In a single-acting lift cylinder oil stands on both sides of the piston; the rod seal in the gland holds the pressure. The piston only guides the ram's lower end and stops it at both ends of its stroke.

- Barrel: bore 55 mm, honed.
- Ram: 45 mm diameter. Its lower end has a 25 mm bore 10 deep, then an M24 x 2 thread to 48 mm.
- Guide: split PTFE strip, 9.7 wide and 1.5 thick.
- Gland: flat nose with a 45.8 mm bore. Its own guide is centred 29 mm above that face.
- At full stroke the two guides must be at least 120 mm apart.
- The ram moves at 100 mm/s, so about 80 cm³/s of oil must pass the piston.
- Thrust against the upper stop: up to 28 kN.
- 600 a year.

The guide spacing decides the shape. A thin piston would bring both guides together at full stroke, so I give it a long neck that acts as a stop tube. With 115 mm from base to shoulder and the strip's groove 12 mm up, the guides end 127 mm apart.

The land is 54.2 mm in diameter, so steel never touches the bore; the strip runs with 0.05 mm of play. The neck is 51 mm. Its end meets the gland on a ring of about 316 mm², which is 89 MPa at 28 kN and easy for C45.

A 10 mm hole up the axis and an 8 mm cross hole above the land lead the oil past the strip at about 1 m/s.

A 25 mm pilot centres the piston in the ram, and an M24 x 2 stud holds it, set in thread locker so that it can't work loose. Two 6 mm holes in the base take a pin spanner. All diameters are turned from bar; the cross hole and spanner holes are drilled in a jig.

The model, in CadQuery:

```python
"""Main piston. Screws into the ram by its M24 x 2 stud, is centred by the pilot under it, and stops on the base and on the gland.

Its long neck is the stop tube: at full stroke the two guide rings are 127 apart."""

import math
import cadquery as cq

MAIN = dict(bore=55, piston=115)
SIDES = (1, -1)


def turned(points):
    """Revolves a profile (radius, z) about z."""
    return cq.Workplane("XZ").polyline(points).close().revolve(360, (0, 0, 0), (0, 1, 0))


def drilled(d, depth, point=118):
    """Blind holes that end in the drill's point."""
    return turned([(0, 0), (d / 2, 0), (d / 2, depth), (0, depth + d / 2 / math.tan(math.radians(point / 2)))])


GUIDE_T = 1.5
GUIDE_W = 10
GUIDE_PLAY = 0.05
METAL_PLAY = 0.4
PISTON_GUIDE_Z = 12
PISTON_LAND, PISTON_THREAD, PISTON_STUD, PISTON_PILOT, OIL_WAY_Z = 30, 24, 44, (25, 8), 40
size = MAIN

r, tube, guide, high = size["bore"] / 2 - METAL_PLAY, size["bore"] / 2 - 2, size["bore"] / 2 - GUIDE_PLAY - GUIDE_T, size["piston"]
pilot, stud, neck, top = PISTON_PILOT[0] / 2 - 0.02, PISTON_THREAD / 2, high + PISTON_PILOT[1], high + PISTON_STUD
piston = turned([
    (0, 0), (r - 4, 0), (r, 4), (r, PISTON_GUIDE_Z), (guide, PISTON_GUIDE_Z), (guide, PISTON_GUIDE_Z + GUIDE_W), (r, PISTON_GUIDE_Z + GUIDE_W),
    (r, PISTON_LAND), (tube, PISTON_LAND + 2), (tube, high - 0.5), (tube - 0.5, high),
    (pilot, high), (pilot, neck - 1), (stud, neck), (stud - 1.5, neck), (stud - 1.5, neck + 6), (stud, neck + 6), (stud, top - 1.5), (stud - 1.5, top), (0, top)])
piston = piston.cut(drilled(10, OIL_WAY_Z + 6))  # this and the cross hole lead the oil past the guide ring
piston = piston.cut(cq.Workplane("YZ", origin=(0, 0, OIL_WAY_Z)).circle(8 / 2).extrude(size["bore"], both=True))
for s in SIDES:
    piston = piston.cut(drilled(6, 7).translate((s * 15, 0, 0)))  # for a pin spanner

result = piston
```
